Datum: chuck axis and front face, z = 0, minus toward the spindle. This body guides four gripping jaws at 90°, 19.98 mm wide, grooved each side from z −3 to −11 down to an 11 mm web; feet at −15.5, teeth to −20. Each tips with up to 300 N m.

A scroll turns behind them: bore 72 H6, 127 across, front at −15.85. The back body meets yours at −45, with a 128.99 spigot 5 high, and at −37 inside 73 mm. Its M6 threads: radius 31, 52° + 90°n. Its M8 screws: radius 71, 165° + 60°n, tips at −32.5.

Half of two radial seats is yours: axes z −45, 135° and 315°; sleeves 34.035 across, radius 65 to 78; locking rings 38 × 3.1 at radius 70.

Pass 35 mm bar. Feed the scroll from a 6.03 mm press-in oiler. Coolant, chips, 4000 rpm; 3,000 a year.

The jaws' tipping decides this body. Each slot wall carries a rib 8 mm thick that stands 3.5 mm into the jaw's groove, with 0.02 mm play. The slots run right across, so a T-slot cutter passes through, and a nick above each rib lets the grinding wheel run out.

The slots cut through the plate over the scroll. What ties its four quarters together is the hub, 16.5 mm deep below the slots, and the rim, 24.5 mm deep. Screws through the hub hold it against the jaws' forward push.

The hub is a 71.98 mm journal, stepped out to 72.8 mm at its foot, in front of the scroll's bore. The bore is 42 mm and the outside 160 mm. An oil hole runs through the hub, with a branch to the spiral and a groove across the hub's end.

The blank is a C45 drop forging, turned and milled. C45 can be induction hardened on the ways and cavity floor alone, which leaves the threads soft.

CAD program (CadQuery, mm):

```python
"""Front body."""

import cadquery as cq
from math import cos, radians, sin, tan

GUIDE_PLAY = 0.02  # the jaws in their ways and the scroll on its hub
EDGE = 0.5  # broken edges
BODY_R = 80
BORE_R = 21
SEAM_Z = -45  # the joint of the two bodies, and the height of the pinions' axis
BACK_Z = -66
FACE_CHAMFER = 1.5
HUB_R = 36  # the scroll's journal
HUB_FOOT_R, HUB_FOOT_Z = HUB_R + 0.4, -20
HUB_Z = -37
CAVITY_R = 64
CAVITY_Z = -15.8
SPIGOT_R, SPIGOT_Z = 64.5, -40  # centres the two bodies on each other
RECESS_Z = SPIGOT_Z + 1
THRUST_R = 44.5  # the ring that backs the scroll
JAWS = 4
SLOT_W = 20
RIB_TOP = -3
RIB_BOTTOM = -11
RIB_GAP = 13
UNDER_W = 21  # beside the jaw's teeth; its foot is guided by the slot's walls
SLOT_FLOOR = -20.5
NICK_W, NICK_DEPTH = 1.2, 0.8  # grinding relief over each rib
DOT_D = 2
DOT_DEPTH = 0.3
DOT_PITCH = 3
SLOT_DOTS_X = 71
MASTER_Z, MASTER_R, MASTER_GROOVE_R, MASTER_DEPTH = -14, 1.5, 0.4, 0.15
M6_CLEAR, M6_CBORE = 6.6, 11
FACE_SCREW_R, FACE_SCREW_ANGLE, FACE_SCREW_SINK = 31, 52, 7
REAR_SCREWS, REAR_SCREW_R, REAR_SCREW_SINK, REAR_SCREW_LENGTH = 6, 71, 8.5, 25
PITCH_OF = {6: 1, 8: 1.25, 10: 1}  # M6, M8, M10 x 1
TAP_PAST, DRILL_PAST = 1.6, 3.2  # pitches of full thread and of full hole beyond a screw's tip
DRILL_POINT = 118
OILER_R, OILER_ANGLE, OILER_D = 30, 212, 6.03
OILER_SEAT = 7.5
OILER_SEAT_D = OILER_D - 0.05  # reamed
OIL_HOLE_D, OIL_GROOVE_W, OIL_GROOVE_DEPTH = 3, 3.175, 1
OIL_BRANCH_ANGLE, OIL_BRANCH_LENGTH = 35, 10.5  # from the hub's foot into the oil hole
PINIONS, PINION_ANGLE = 2, 135
SEAT_D = 34  # finished with both bodies screwed together
RING_Z = 70
RING_D = 38
RING_SLOT_W = 3.2
RING_ROOM = 0.2
JAW_BASE = -15.5
JAW_ANGLES = {n: 360 * (n - 1) / JAWS for n in range(1, JAWS + 1)}
PINION_ANGLES = [PINION_ANGLE + 360 * k / PINIONS for k in range(PINIONS)]
REAR_SCREW_ANGLE = PINION_ANGLE + 30  # as far from both pinions as they can be
REAR_SCREW_TIP = BACK_Z + REAR_SCREW_SINK + REAR_SCREW_LENGTH


def polar(r, angle):
    return r * cos(radians(angle)), r * sin(radians(angle))


def pinion_plane(angle):
    """z along the pinion, x toward the chuck's face."""
    return cq.Plane((0, 0, SEAM_Z), (0, 0, 1), (*polar(1, angle), 0))


def point_length(d):
    return d / 2 / tan(radians(DRILL_POINT / 2))


def turned(outline):
    """A body of revolution about z, from its (r, z) corners."""
    return cq.Workplane("XZ").polyline(outline).close().revolve(360, (0, 0, 0), (0, 1, 0))


def drilled(d, depth):
    """A blind hole with the drill's point, going down from z = 0."""
    return turned([(0, 0), (0, -depth - point_length(d)), (d / 2, -depth), (d / 2, 0)])


def thread_depth(d, screwed_in):
    return screwed_in + TAP_PAST * PITCH_OF[d]


def core_depth(d, screwed_in):
    return screwed_in + DRILL_PAST * PITCH_OF[d]


def tapped(d, screwed_in):
    """A blind thread with its core hole, for a screw that goes in so far below z = 0."""
    core, thread, hole = d - PITCH_OF[d], thread_depth(d, screwed_in), core_depth(d, screwed_in)
    return turned([(0, 0), (0, -hole - point_length(core)), (core / 2, -hole), (core / 2, -thread), (d / 2, -thread), (d / 2, 0)])


def dot_places(number, x):
    return [(x, DOT_PITCH * (k - (number - 1) / 2)) for k in range(number)]


hub = HUB_R - GUIDE_PLAY / 2
body = turned([
    (BORE_R + FACE_CHAMFER, 0), (BORE_R, -FACE_CHAMFER), (BORE_R, HUB_Z + EDGE), (BORE_R + EDGE, HUB_Z),
    (hub - EDGE, HUB_Z), (hub, HUB_Z + EDGE), (hub, HUB_FOOT_Z), (HUB_FOOT_R, HUB_FOOT_Z), (HUB_FOOT_R, CAVITY_Z),
    (CAVITY_R, CAVITY_Z), (CAVITY_R, RECESS_Z), (SPIGOT_R, RECESS_Z), (SPIGOT_R, SEAM_Z + EDGE), (SPIGOT_R + EDGE, SEAM_Z),
    (BODY_R - EDGE, SEAM_Z), (BODY_R, SEAM_Z + EDGE), (BODY_R, -FACE_CHAMFER), (BODY_R - FACE_CHAMFER, 0)])

# Jaw ways: two slots right across, with a rib on each wall
side, nick, under = SLOT_W / 2, SLOT_W / 2 + NICK_DEPTH, RIB_BOTTOM + GUIDE_PLAY
wall = [(UNDER_W / 2, SLOT_FLOOR), (UNDER_W / 2, JAW_BASE), (side, JAW_BASE), (side, under),
        (RIB_GAP / 2, under), (RIB_GAP / 2, RIB_TOP), (nick, RIB_TOP), (nick, RIB_TOP + NICK_W),
        (side, RIB_TOP + NICK_W), (side, -EDGE), (side + EDGE, 0)]
for plane in ("YZ", "XZ"):
    way = (
        cq.Workplane(plane)
        .polyline(wall + [(-x, z) for x, z in reversed(wall)])
        .close()
        .extrude(2 * BODY_R, both=True)
    )
    body = body.cut(way)

# Fitting marks
for number, angle in JAW_ANGLES.items():
    dots = (
        cq.Workplane("XY", origin=(0, 0, SLOT_FLOOR))
        .pushPoints(dot_places(number, SLOT_DOTS_X))
        .eachpoint(drilled(DOT_D, DOT_DEPTH), True)
        .rotate((0, 0, 0), (0, 0, 1), angle)
    )
    body = body.cut(dots)
master = pinion_plane(PINION_ANGLE)
master_centre = master.toWorldCoords((MASTER_Z - SEAM_Z, 0, BODY_R - MASTER_DEPTH + MASTER_GROOVE_R))
body = body.cut(cq.Workplane(obj=cq.Solid.makeTorus(MASTER_R, MASTER_GROOVE_R, master_centre, master.zDir)))

# Face screws
body = (
    body.copyWorkplane(cq.Workplane("XY"))
    .polarArray(FACE_SCREW_R, FACE_SCREW_ANGLE, 360, JAWS)
    .cboreHole(M6_CLEAR, M6_CBORE, FACE_SCREW_SINK)
)
countersink = turned([(0, 0), (0, -EDGE), (M6_CBORE / 2, -EDGE), (M6_CBORE / 2 + EDGE, 0)])
body = body.cut(
    cq.Workplane("XY")
    .polarArray(FACE_SCREW_R, FACE_SCREW_ANGLE, 360, JAWS)
    .eachpoint(countersink, True)
)

# Oiler seat and oil hole; a branch leads to spiral and journal, a groove across the hub's end to the thrust ring
oiler = polar(OILER_R, OILER_ANGLE)
body = body.cut(drilled(OILER_SEAT_D, OILER_SEAT).translate((*oiler, 0)))
body = body.copyWorkplane(cq.Workplane("XY")).pushPoints([oiler]).hole(OIL_HOLE_D)
oil_branch = (
    drilled(OIL_HOLE_D, OIL_HOLE_D + OIL_BRANCH_LENGTH)
    .translate((0, 0, OIL_HOLE_D))
    .rotate((0, 0, 0), (0, 1, 0), 180 - OIL_BRANCH_ANGLE)
    .translate((HUB_FOOT_R, 0, CAVITY_Z))
    .rotate((0, 0, 0), (0, 0, 1), OILER_ANGLE)
)
oil_groove = (
    cq.Workplane("XY", origin=(0, 0, HUB_Z))
    .moveTo(HUB_R, 0)
    .slot2D(2 * (HUB_R - OILER_R) + OIL_GROOVE_W, OIL_GROOVE_W)
    .extrude(OIL_GROOVE_DEPTH)
    .rotate((0, 0, 0), (0, 0, 1), OILER_ANGLE)
)
body = body.cut(oil_branch).cut(oil_groove)

# Half seats for the sleeves, each with the groove for its half ring
for angle in PINION_ANGLES:
    pinion = cq.Workplane(pinion_plane(angle))
    seat = pinion.workplane(offset=THRUST_R).circle(SEAT_D / 2).extrude(BODY_R)
    ring_slot = (
        pinion.workplane(offset=RING_Z - RING_SLOT_W / 2)
        .circle(RING_D / 2 + RING_ROOM)
        .extrude(RING_SLOT_W)
    )
    body = body.cut(seat).cut(ring_slot)

# Threads for the rear screws
rear_thread = tapped(8, REAR_SCREW_TIP - SEAM_Z).rotate((0, 0, 0), (1, 0, 0), 180)
body = body.cut(
    cq.Workplane("XY", origin=(0, 0, SEAM_Z))
    .polarArray(REAR_SCREW_R, REAR_SCREW_ANGLE, 360, REAR_SCREWS)
    .eachpoint(rear_thread, True)
)

result = body
```
